This is the palm-side cover of a robot finger's first link, and it carries the grip pad. Datum is the curl axis: x across, y back, z along the finger.

The metal frame inside spans x = ±14, with its front at y = -10.5, from z = 20.5 to 55.2. A recess in its end wall has its floor at z = 54.3, between x = ±10.3 and forward of y = -6.7. At the knuckle a yoke reaches x = ±15; its bearing flanges, 9.5 mm across, face outward at x = ±14.1. The pin on the axis ends at x = -15.25 and x = 15, and doesn't turn with the cover. A fixed cap of 17 mm radius about the axis, 24.6 mm wide, must pass under the cover as the finger curls. The next link turns at z = 67.8 with a 13.5 mm radius.

The rear cover meets yours at y = 0. Plates of 17.5 × 40 × 1.2 mm lie across that joint, centred at z = 31, inner faces at x = ±15.6. Two M1.6 screws hold each plate to the frame, at y = 0 and z = 26 and 46. Grip reaches 45 N in the pad's middle, near z = 38. Make 120 a year.

Grip force should go into the metal, not through a thin skin. So the cover is solid between the pad and the frame, and its inner face lies 0.1 mm from the frame's front. At 45 N this face, 4 mm thick across 28 mm, bends by less than 0.1 mm, so press the cover back against the frame while the side plates are tightened; under load it then rests there. The side plates let it go back 0.15 mm, so the face may lie no further off than that. Inner corners with a plain 0.5 mm rounding would run 0.16 mm into the frame's square edges and hold the face off. So both corners have a groove of 0.6 mm radius, centred on those edges. The pad gets a recess 1.3 mm deep.

It has no screws of its own. Recesses for the side plates run across the joint, so the plates key both covers lengthways and clamp them. Grip pushes the cover home; against a pull forward only this clamping holds it. At the far end a 0.8 mm lip drops into the frame's end wall. At the knuckle, round cheeks of 9 mm radius rest on the bearings' flanges, right on the axis, and 0.75 mm tongues slip under the rear cover's cheeks so that the front ones can't be prised out; the rear ones rely on their own stiffness. A flat cheek at x = -15.3 would clear the pin's end by only 0.05 mm, less than sintering scatters. So it is sunk 0.3 mm deeper there, 4 mm across, which clears the pin by 0.35 mm and leaves 1.3 mm of wall. The rear cover's cheek passes the same pin, and I ask its designer for the same sinking, 0.3 mm deep and 4 mm across.

An arch leaves the cap free, and the end is hollowed to 13.8 mm radius for the next link. Tongues, lip and inner rings would all draw along y in a mould, without slides. The corner grooves wouldn't, and 120 a year don't pay for the tool anyway. So I sinter the cover from PA12 powder and paint it.

The model, in build123d:

```python
"""Proximal front."""

import functools
import math
from collections import namedtuple
from build123d import *

PROXIMAL = 67.8
Y = Vector(0, 1, 0)
SIDES = (-1, 1)
Bearing = namedtuple("Bearing", "bore outside width flange_d flange_t", defaults=(0, 0))
KNUCKLE_BEARING = Bearing(3, 8, 4, 9.5, 0.9)
YOKE_HALF = 15
YOKE_TOP = 20
YOKE_EYE_X = 13.2
YOKE_FLANGE_X = YOKE_EYE_X + KNUCKLE_BEARING.flange_t           # the outer faces of the yoke's bearings
FRAME_HALF = 14
FRAME_R = 10.5
FRAME_FLOOR = -9
FRAME_WALL = (53.5, 55.2)
FRAME_EAR = (10.3, 12.3)
LEDGE_R = 4.2
PAD = 1.3
GAP = 0.3
SEAM = 0.1
PROXIMAL_ROWS = [(-10, 17, -19, 22.5, 2.5, 3, 3, 3), (12, 16.8, -19, 21.5, 2.5, 3, 3, 3), (30, 16.8, -17.1, 19.5, 2.5, 3, 3, 3),
                 (48, 16.8, -14.6, 17.2, 3.5, 3, 2, 2.6), (68, 16.3, -13, 15.6, 4.5, 3, 1.6, 2.2)]
PAD_ARCH, PAD_TOP, PAD_HALF = 21.5, 54, (14, 12)                                   # proximal pad: half widths below and above
SIDE_PLATE = (40, 17.5)
SIDE_PLATE_Z = 31
SIDE_PLATE_X = 15.6
SIDE_SCREWS_Z = (26, 46)
CHEEK_LAP, CHEEK_LAP_Z = (0.75, 2), (4.2, 9.8)                  # thickness and width; from and to
KNUCKLE_CHEEK_R = 9
MIDDLE_BARREL_R = 13.5
LIP_Y, LIP_Z = -7, (54.3, 55.1)                                 # the proximal front laps over the frame's end wall
EDGE_GROOVE, EDGE_GROOVE_Z = 0.6, (17, 56)                      # radius of the grooves round the frame's square edges; from and to, open at both ends
PIN_SINK = (4, 0.3)                                             # width and depth of the room for the pin's end


def polar(r, degrees):
    return r * math.cos(math.radians(degrees)), r * math.sin(math.radians(degrees))


def span(pair):
    return pair[1] - pair[0]


def middle(pair):
    return sum(pair) / 2


def across(y):
    """A sketch plane with x and z as its axes; it extrudes toward -y."""
    return Plane.XZ.offset(-y)


def block(x, y, z, mode=Mode.ADD):
    with Locations((middle(x), middle(y), middle(z))):
        Box(abs(span(x)), abs(span(y)), abs(span(z)), mode=mode)


def barrel(r, x, z=0, mode=Mode.ADD):
    """A cylinder along x, at y = 0 and the given z."""
    with Locations((middle(x), 0, z)):
        Cylinder(r, abs(span(x)), rotation=(0, 90, 0), mode=mode)


def even(rows, count):
    """Rows at even steps, on curves that pass through the given ones and never overshoot them."""
    steps = [math.hypot(b[0] - a[0], max(abs(v - u) for u, v in zip(a[1:4], b[1:4]))) for a, b in zip(rows, rows[1:])]
    rates = [[(v - u) / h for u, v in zip(a, b)] for a, b, h in zip(rows, rows[1:], steps)]
    slopes = [rates[0], *([2 * p * q / (p + q) if p * q > 0 else 0 for p, q in zip(a, b)] for a, b in zip(rates, rates[1:])), rates[-1]]
    out = []
    for i in range(count):
        s, k = i * sum(steps) / (count - 1), 0
        while k < len(steps) - 1 and s > steps[k]:
            s, k = s - steps[k], k + 1
        t, h = s / steps[k], steps[k]
        out.append([(1 + 2 * t) * (1 - t) ** 2 * a + t * (1 - t) ** 2 * h * p + t * t * (3 - 2 * t) * b + t * t * (t - 1) * h * q
                    for a, b, p, q in zip(rows[k], rows[k + 1], slopes[k], slopes[k + 1])])
    return out


def crowned(z, half, front, back, r_front, r_back, crown_front, crown_back):
    """A finger's section: flat sides, a crowned front and back, round corners."""
    edges, sides = [], []
    for top, r, crown, way in ((front, r_front, crown_front, -1), (back, r_back, crown_back, 1)):
        big = (half ** 2 + crown ** 2) / (2 * crown)
        lean = math.asin((half - r) / (big - r))
        y = top - way * (big - (big - r) * math.cos(lean))
        corner = lambda side, a: (side * (half - r + r * math.sin(a)), y + way * r * math.cos(a), z)
        edges += [Edge.make_three_point_arc(corner(way, math.pi / 2), corner(way, (lean + math.pi / 2) / 2), corner(way, lean)),
                  Edge.make_three_point_arc(corner(way, lean), (0, top, z), corner(-way, lean)),
                  Edge.make_three_point_arc(corner(-way, lean), corner(-way, (lean + math.pi / 2) / 2), corner(-way, math.pi / 2))]
        sides.append(y)
    return Face(Wire([*edges[:3], Edge.make_line((half, sides[0], z), (half, sides[1], z)), *edges[3:], Edge.make_line((-half, sides[1], z), (-half, sides[0], z))]))


def lofted(section, rows, count):
    with BuildPart(mode=Mode.PRIVATE) as form:
        loft([section(*row) for row in even(rows, count)])
    return form.part


@functools.cache
def proximal_form(wall=0.0):
    return lofted(crowned, [(z + math.copysign(wall, z), w - wall, f + wall, b - wall, max(rf - wall, 1), max(rb - wall, 1), cf, cb) for z, w, f, b, rf, rb, cf, cb in PROXIMAL_ROWS], 7)


def oblong(width, height, *_):
    with BuildSketch(mode=Mode.PRIVATE) as outline:
        RectangleRounded(width, height, 1)
    return outline.sketch


WIDE = (-40, 40)


@functools.cache
def proximal_pad_room():
    low, high = PAD_HALF
    with BuildPart(mode=Mode.PRIVATE) as room:
        with BuildSketch(across(-8)):
            with BuildLine():
                side = Polyline((low, PAD_ARCH - 3.2), (high, PAD_TOP), (-high, PAD_TOP), (-low, PAD_ARCH - 3.2))
                ThreePointArc(side @ 1, (0, PAD_ARCH + 0.8), side @ 0)
            make_face()
        extrude(amount=20, dir=-Y)
        add(proximal_form(PAD), mode=Mode.SUBTRACT)
    return room.part


def side_plate_outline(grow=0.0):
    with BuildSketch(mode=Mode.PRIVATE) as outline:
        with Locations((0, SIDE_PLATE_Z)):
            RectangleRounded(SIDE_PLATE[1] + 2 * grow, SIDE_PLATE[0] + 2 * grow, 8 + grow)
    return outline.sketch


@functools.cache
def proximal_sleeve():
    back = [(z, FRAME_HALF + 0.02, FRAME_FLOOR - 1.6, b - 1.4, 0.5, 2, 0.05, cb - 0.6) for z, w, f, b, rf, rb, cf, cb in PROXIMAL_ROWS]
    end, cheek_r = FRAME_WALL[1], KNUCKLE_CHEEK_R
    with BuildPart(mode=Mode.PRIVATE) as sleeve:
        add(proximal_form())
        with BuildSketch(Plane.YZ):
            with BuildLine():
                edge = Polyline(polar(cheek_r, 203), (-14.3, 17.6), (-25, 19), (-25, end - 3.5), (-11, end - 0.1), (0, end - 0.1), (0, PROXIMAL - 1.5), (25, PROXIMAL - 1.5), (25, -1), (13, -2.5), polar(cheek_r, 310))
                ThreePointArc(edge @ 1, (0, -cheek_r), edge @ 0)
            make_face()
        extrude(amount=20, both=True, mode=Mode.INTERSECT)
        barrel(MIDDLE_BARREL_R + GAP, WIDE, PROXIMAL, Mode.SUBTRACT)
        with BuildSketch(across(-8)):  # the arch over the knuckle cap
            with BuildLine():
                side = Polyline((YOKE_HALF, PAD_ARCH - 4.4), (YOKE_HALF, -12), (-YOKE_HALF, -12), (-YOKE_HALF, PAD_ARCH - 4.4))
                ThreePointArc(side @ 1, (0, PAD_ARCH), side @ 0)
            make_face()
        extrude(amount=20, dir=-Y, mode=Mode.SUBTRACT)
        add(lofted(crowned, [(r[0] + math.copysign(1, r[0]), *r[1:]) for r in back], 5), mode=Mode.SUBTRACT)
        block((-YOKE_HALF - GAP, YOKE_HALF + GAP), (-14, 15.5), (-12, YOKE_TOP - 2.5), Mode.SUBTRACT)
        add(proximal_pad_room(), mode=Mode.SUBTRACT)
        for side in SIDES:
            rim = (side * YOKE_FLANGE_X, side * (YOKE_HALF + GAP))  # each cheek rests on its bearing's flange, on the axis
            barrel(KNUCKLE_BEARING.flange_d / 2, rim)
            barrel(KNUCKLE_BEARING.outside / 2 - 0.7, rim, mode=Mode.SUBTRACT)
            extrude(Plane.YZ.offset(side * SIDE_PLATE_X) * side_plate_outline(0.15), amount=side * 3, mode=Mode.SUBTRACT)
            with Locations((side * FRAME_HALF, -FRAME_R, middle(EDGE_GROOVE_Z))):  # so that the face can rest on the frame
                Cylinder(EDGE_GROOVE, span(EDGE_GROOVE_Z), mode=Mode.SUBTRACT)
        barrel(PIN_SINK[0] / 2, (-YOKE_HALF - GAP - PIN_SINK[1], -YOKE_HALF), mode=Mode.SUBTRACT)  # the pin's longer end stands in here
        extrude(Plane.YZ * (side_plate_outline(0.15) & oblong(40, 2 * (YOKE_TOP - 2.5))), amount=20, both=True, mode=Mode.SUBTRACT)  # open beside the yoke
        for z in SIDE_SCREWS_Z:
            barrel(1.1, WIDE, z, Mode.SUBTRACT)
    return sleeve.part


def half(whole, plane, keep):
    with BuildPart(mode=Mode.PRIVATE) as part:
        add(whole)
        split(bisect_by=plane, keep=keep)
    return part.part


def cheek_laps(grow, mode):
    """Tongues on the front cheeks that lie under the back cheeks, so that the front ones can't be prised out."""
    for side in SIDES:
        block((side * (YOKE_HALF + GAP - grow), side * (YOKE_HALF + GAP + CHEEK_LAP[0] + grow)), (-0.5, CHEEK_LAP[1] + grow), (CHEEK_LAP_Z[0] - grow, CHEEK_LAP_Z[1] + grow), mode)


with BuildPart() as shell:
    add(half(proximal_sleeve(), across(-SEAM), Keep.TOP))
    cheek_laps(0, Mode.ADD)
    with BuildSketch(Plane.XY.offset(LIP_Z[0])) as lip:
        with Locations((0, LIP_Y)):
            Rectangle(2 * (FRAME_EAR[0] - GAP), FRAME_R + LIP_Y + 0.5, align=(Align.CENTER, Align.MAX))
        fillet(lip.vertices().group_by(Axis.Y)[-1], LEDGE_R - GAP)
    extrude(amount=span(LIP_Z))

result = shell.part
```
